Where a cable conduit enters a robot's arm, a plastic gland is screwed on to the painted box tube. This part lies between the two.

- Gland: flange 76 mm square and 6 mm thick. A bush 47.5 mm across reaches 9 mm below the flange.
- Tube: 180 mm wide at least, its top flat over 156 mm, 6 mm wall, with a 48 mm hole and four M5 threads on a square of 58 mm.
- Elbow: at one of the two places the arm's round elbow head is welded to the tube's end. Its wall is 50 mm from the hole's middle, along the tube, and stands 8 mm above the tube's top.
- The bush should line the hole's edge but not stand out inside, where leads are drawn past it.
- Fitters change conduits on site. At least 5 mm of paint round the flange should be covered against their tools.
- The arm moves all day, and the conduit tugs at the gland.
- Two a robot, so 300 a year.

The bush is 9 mm long and the tube's wall only 6, so bolted straight on it would stick out 3 mm inside. A plate 3 mm thick takes up just that, and the bush ends level with the wall's inner face.

Its hole is 48 mm, the same as the tube's, and four 5.5 mm holes on the 58 mm square let the gland's own screws pass. The plate needs no fastening of its own, and the conduit's tug goes through those screws into the tube's threads.

I make it 86 mm square, so 5 mm shows round the flange and takes the scratches in place of the paint. The elbow allows little more: the weld there takes about 6 mm of the tube's top, and the plate's edge leaves it 7 mm. A plate 92 mm square would cover 8 mm round the flange, but its edge would come within 4 mm of the head, and it would sit on the bead and not on the tube. The corners have a 6 mm radius so that they don't catch sleeves or leads. It is laser-cut from S235 in one go, and zinc-plated, because paint would soon be chipped off here.

CAD program (FreeCAD, mm):

```python
"""Large conduit plate."""

import FreeCAD as App
import Part
from FreeCAD import Vector

CLEAR = {3: 3.4, 4: 4.5, 5: 5.5, 6: 6.6, 8: 9, 10: 11, 12: 13.5, 20: 22}


def grid(xs, ys):
    return [(x, y) for x in xs for y in ys]


def both(*sizes):
    return [side * size for size in sizes for side in (-1, 1)]


BIG_CONDUIT = {"hole": 48, "screws": 58, "plate": 86}
FITTING_PLATE = 3


def bores(points, d, z0, z1):
    return [Part.makeCylinder(d / 2, z1 - z0, Vector(x, y, z0)) for x, y in points]


def fitting_holes(conduit, x=0, y=0):
    return [(x + a, y + b) for a, b in grid(both(conduit["screws"] / 2), both(conduit["screws"] / 2))]


conduit = BIG_CONDUIT

size = conduit["plate"]
plate = Part.makeBox(size, size, FITTING_PLATE, Vector(-size / 2, -size / 2, 0))
corners = [e for e in plate.Edges if e.BoundBox.ZLength > FITTING_PLATE / 2]
plate = plate.makeFillet(6, corners)
plate = plate.cut(
    bores([(0, 0)], conduit["hole"], 0, FITTING_PLATE)
    + bores(fitting_holes(conduit), CLEAR[5], 0, FITTING_PLATE)
)

result = plate
Part.show(result)
```
